- Carries the sensors in a flooded nose, cantilevered from a bulkhead. 20 a year, salt water.
- Datum: bulkhead face, x forward, y to starboard, z up from the hull axis.
- Bulkhead: M5 threads at y = ±65, z = −10 and −32.
- Sensors hang with their tops at z = 12, on M4 screws:
  - sonar, 0.98 kg, centre of mass at x = 291: x = 256 and 301, y = ±27; lead at (244, −10)
  - lamp, 0.22 kg: x = 208, y = ±16; lead at (208, 0)
  - second sonar, 0.75 kg: x = 138 and 174, y = ±28; lead at (156, 22)
- Another lead passes at (74, 13). All leads have Ø19 plugs.
- Two probes, about 0.2 kg each, clip to the sides with M4 at x = 126 and 172, z = −32.
- Room: from x = 30 forward, a tunnel 104 wide. A bracket 80 wide stands below, from x = 0 to 112, up to z = −8.

Three sensors hang from one plane and two probes sit at the sides, all held from one end. A channel does this from a single blank: its web is the sensor plane and its flanges take the clips and give depth. I laser-cut it from 3 mm 5052-H32, which bends well and stands salt water, then bend and hard anodise it.

The channel is 100 mm wide, which leaves 2 mm a side in the tunnel and 7 mm a side round the lower bracket. Its flanges reach down to z = −42. At the bulkhead they turn outward into two ears for the four M5 screws.

Ahead of x = 228 only the web goes on, as a tongue 76 mm wide. The front sonar loads it with 0.98 × 9.81 × 63 = 606 N mm in air, under 6 MPa in the 3 mm sheet even beside the lead hole, so knocks on deck have plenty in hand. Lead holes are 21 mm, so each plug passes through.

The part in CadQuery (millimetres):

```python
"""Nose frame. A channel with two ears, bent from one blank.

Here x runs aft from the nose tip and the bulkhead face is at x = 386, so the brief's x is 386 minus this one; y and z are the same."""

import cadquery as cq

JOINTS = (400, 990, 1570, 2330)
PLATE_FRONT = -14
BULKHEAD_FACE = JOINTS[0] + PLATE_FRONT
SHEET_T, BEND_R = 3, 4  # sheet thickness and inner bend radius
TRAY_TOP, TRAY_W, TRAY_FOOT, TRAY_FROM, TRAY_TO = 15, 100, -42, 158, 376  # nose frame
TONGUE_FROM, TONGUE_W, EAR_TOP, EAR_TIP = 70, 76, 0, 74
TRAY_SCREWS = [(side * 65, z) for side in (-1, 1) for z in (-10, -32)]
SENSOR_TOP = TRAY_TOP - SHEET_T
SONAR_AT = 100
LAMP_AT = 178
GAP_AT = 230
LOG_AT = 312
LOG_LEAD = (0, 13)
SONAR_SCREWS, SONAR_LEAD = [(x, y) for x in (-15, 30) for y in (-27, 27)], (42, -10)
GAP_SCREWS, GAP_LEAD = [(x, y) for x in (-18, 18) for y in (-28, 28)], (0, 22)
LAMP_SCREWS = [(0, -16), (0, 16)]
LEAD_HOLE = 21
SENSOR_SCREWS = [(at + x, y) for at, holes in ((SONAR_AT, SONAR_SCREWS), (LAMP_AT, LAMP_SCREWS), (GAP_AT, GAP_SCREWS)) for x, y in holes]
SENSOR_LEADS = [(SONAR_AT + SONAR_LEAD[0], SONAR_LEAD[1]), (LAMP_AT, 0), (GAP_AT + GAP_LEAD[0], GAP_LEAD[1]), (LOG_AT + LOG_LEAD[0], LOG_LEAD[1])]
PROBE_Z = -4
CLIP_AT = (214, 260)
CLIP_DROP = 28

CLEARANCE = {3: 3.4, 4: 4.5, 5: 5.5}

outer, half = BEND_R + SHEET_T, TRAY_W / 2


def block(x, length, width, bottom, top):
    """A block from x aft, centred on the hull's axis in y."""
    return cq.Workplane("XY", origin=(x, 0, bottom)).box(length, width, top - bottom, centered=(False, True, False))


channel = (
    block(TRAY_FROM, TRAY_TO - TRAY_FROM, TRAY_W, TRAY_FOOT, TRAY_TOP)
    .edges("|X and >Z")
    .fillet(outer)
    .cut(
        block(TRAY_FROM, TRAY_TO - TRAY_FROM, TRAY_W - 2 * SHEET_T, TRAY_FOOT, SENSOR_TOP)
        .edges("|X and >Z")
        .fillet(BEND_R)
    )
)
tongue = block(TONGUE_FROM, TRAY_FROM - TONGUE_FROM, TONGUE_W, SENSOR_TOP, TRAY_TOP)
ear = (
    cq.Workplane("XY", origin=(0, 0, TRAY_FOOT))
    .moveTo(TRAY_TO, half)
    .lineTo(BULKHEAD_FACE - outer, half)
    .tangentArcPoint((BEND_R, BEND_R))
    .lineTo(BULKHEAD_FACE - SHEET_T, EAR_TIP)
    .lineTo(BULKHEAD_FACE, EAR_TIP)
    .lineTo(BULKHEAD_FACE, half + BEND_R)
    .tangentArcPoint((-outer, -outer))
    .lineTo(TRAY_TO, half - SHEET_T)
    .close()
    .extrude(EAR_TOP - TRAY_FOOT)
)

result = (
    channel.union(tongue)
    .union(ear)
    .union(ear.mirror("XZ"))
    .copyWorkplane(cq.Workplane("XY", origin=(0, 0, TRAY_TOP)))
    .pushPoints(SENSOR_SCREWS)
    .hole(CLEARANCE[4], SHEET_T)
    .copyWorkplane(cq.Workplane("XY", origin=(0, 0, TRAY_TOP)))
    .pushPoints(SENSOR_LEADS)
    .hole(LEAD_HOLE, SHEET_T)
    .copyWorkplane(cq.Workplane("YZ", origin=(BULKHEAD_FACE, 0, 0)))
    .pushPoints(TRAY_SCREWS)
    .hole(CLEARANCE[5], SHEET_T)
    .copyWorkplane(cq.Workplane("XZ", origin=(0, -half, 0)))
    .pushPoints([(x, PROBE_Z - CLIP_DROP) for x in CLIP_AT])
    .hole(CLEARANCE[4], TRAY_W)
)
```
